- The part is the upright at each side of a welded front hitch, which carries 150 kg on a central hook.
- Datum: the lower hitch pin's axis. The upright's own axis stands 5 mm behind it.
- Two plates straddle the upright, 80 mm apart inside, and reach 112 mm up.
- Between them, the hull's pin brackets fill the space up to 40 mm.
- An 80 mm square crossbar meets the inboard face, centred 157 mm up.
- An 80 mm square rafter rises inboard at 32° to the horizontal. Its centre line meets the upright's 225 mm up.
- Load on each side: 750 N down, and 1.2 kN outward from the rafter.
- 120 a year; outdoors.

The straddling plates and the rafter both call for 80 mm outside, so the leg is 80 × 80 × 5 box section in S355, sawn to length.

The foot is cut square 45 mm above the pin. That clears the hull's brackets by 5 mm and leaves 67 mm of leg between the plates for their welds. The top is mitred at 29°, half the 58° by which the frame turns into the rafter, so both tubes meet with equal faces. The length along the axis is 180 mm.

The rafter pushes outward 68 mm above the crossbar's centre. The moment is 1.2 kN × 68 mm = 82 N m; over 33.7 cm³ that is 2.4 MPa. The wall has ample strength, and there are no holes to weaken it.

CAD program (CadQuery, mm):

```python
"""Hitch leg: z runs up from the middle of its foot, 45 above and 5 behind the lower hitch pin's axis; x points inboard."""

import math
import cadquery as cq

HITCH = (80, 80, 5)
HITCH_FOOT_Z = 530
HITCH_KNEE_Z = 710
HITCH_SLOPE = 32

w, h, wall = HITCH
length = HITCH_KNEE_Z - HITCH_FOOT_Z
slope = math.tan(math.radians((HITCH_SLOPE - 90) / 2))

# Box section along z
outer = cq.Sketch().rect(w, h).vertices().fillet(1.5 * wall)
inner = cq.Sketch().rect(w - 2 * wall, h - 2 * wall).vertices().fillet(wall / 2)
tube = (
    cq.Workplane("XY")
    .placeSketch(outer)
    .extrude(length + w)
    .cut(cq.Workplane("XY").placeSketch(inner).extrude(length + w))
)

# Mitre at the knee
mitred = (
    cq.Workplane("XZ")
    .polyline([(-w, -w), (w, -w), (w, length + w * slope), (-w, length - w * slope)])
    .close()
    .extrude(h, both=True)
)

result = tube.intersect(mitred)
```
